Please design the spindle shaft for a turbopump: 75,000 rpm, 80 W, in vacuum. Heights are from the pump's base. From below it takes, in a row, a bearing with 6 mm bore (z 11 to 17), a spacer sleeve, the motor's cage (bore 7.5, z 27 to 47), another sleeve up to z 76, and a bearing with 8 mm bore (z 76 to 82). An M5 nut, 5.1 high, clamps that row upward with about 2 kN. The upper bearing's inner ring is Ø11.5 outside.

Above sits an aluminium rotor with a 9.000 mm bore, z 86 to 106. It must stay tight at speed and may be heated to 120 °C for fitting. An M8 nut, 8 high, holds it down, in high vacuum, where trapped gas would leak for days. A fixed cover lies at z 3.5. We build 1,200 a year.

Torque is only 80 W / 7,854 rad/s = 0.01 N·m, so fits and straightness govern. I use 420 stainless, turned, induction-hardened to 50 HRC between the threads and ground.

The diameters rise 6, 7.5, 8 from the lower end, so everything in the row slides on from below and stops against a Ø11 collar, 4 mm thick. Bearing seats are 0.004 mm over nominal; the cage seat is 0.006 mm under, for a slip fit.

The rotor seat is Ø9.025. At 120 °C the rotor's bore opens by 0.021 mm, and liquid nitrogen shrinks the shaft by about 0.016 mm, which is enough to drop it on.

The weakest section is the Ø3.9 relief behind the M5 thread: 2,000 N / 11.9 mm² = 168 MPa. Under the M8 nut, a Ø1.2 cross hole and a Ø2 hole from the top empty the thread relief. The shaft ends at z 5, clear of the cover by 1.5 mm.

The part in build123d (millimetres):

```python
"""Shaft."""

from build123d import *

BEARING_W = 6
LOWER_Z = 11
UPPER_Z = 76
LEAD_R = 0.3
HUB_Z = 86
HUB_TOP = 106
HUB_BORE = 9
SHRINK = 0.025  # the seat is ground to suit the bore; rotor at 120 C at most, shaft from liquid nitrogen
SHAFT_END, SHAFT_TOP, SHAFT_R, CAGE_PLAY, BEARING_FIT = 5, 115, 3.75, 0.006, 0.004  # bearing seats k5
SHAFT_VENT, RELIEF_VENT = 2, 1.2  # they empty the thread relief under the rotor nut
RUN_OUT = 1.2  # relief behind an M5 thread
UP = (Align.CENTER, Align.CENTER, Align.MIN)


def radial(angle, r, z):
    """A place at radius r whose z axis points away from the pump's axis."""
    return Rot(0, 0, angle) * Pos(r, 0, z) * Rot(0, 90, 0)


def band(r0, r1, z0, z1):
    return [(r0, z0), (r1, z0), (r1, z1), (r0, z1)]


def turned(profile, *grooves):
    with BuildPart() as piece:
        with BuildSketch(Plane.XZ):
            Polygon(*profile, align=None)
            for groove in grooves:
                Polygon(*groove, align=None, mode=Mode.SUBTRACT)
        revolve(axis=Axis.Z)
    return piece.part


SHAFT_STEPS = [(2.5, LOWER_Z + 0.2), (3 + BEARING_FIT / 2, LOWER_Z + BEARING_W + 0.5), (SHAFT_R - CAGE_PLAY / 2, UPPER_Z + 0.3),
               (4 + BEARING_FIT / 2, UPPER_Z + BEARING_W), (5.5, HUB_Z), ((HUB_BORE + SHRINK) / 2, HUB_TOP - 2), (4, SHAFT_TOP)]
LOWER_RELIEF, UPPER_RELIEF = band(1.95, 2.5, LOWER_Z + 0.2 - RUN_OUT, LOWER_Z + 0.2), band(3.1, 4, HUB_TOP - 2, HUB_TOP)

with BuildPart() as shaft:
    foot = SHAFT_END
    for r, top in SHAFT_STEPS:
        with Locations((0, 0, foot)):
            Cylinder(r, top - foot, align=UP)
        foot = top
    rims = shaft.edges().filter_by(GeomType.CIRCLE).sort_by(Axis.Z)
    chamfer([rims[0], rims[-1]], 0.5)
    chamfer(shaft.edges().sort_by_distance((HUB_BORE / 2, 1, HUB_TOP - 2))[0], LEAD_R)
    add([turned(LOWER_RELIEF), turned(UPPER_RELIEF)], mode=Mode.SUBTRACT)
    with Locations((0, 0, SHAFT_TOP)):
        Hole(SHAFT_VENT / 2, SHAFT_TOP - HUB_TOP + 2)
    with Locations(radial(90, 0, HUB_TOP - 1)):
        Hole(RELIEF_VENT / 2)

result = shaft.part
```
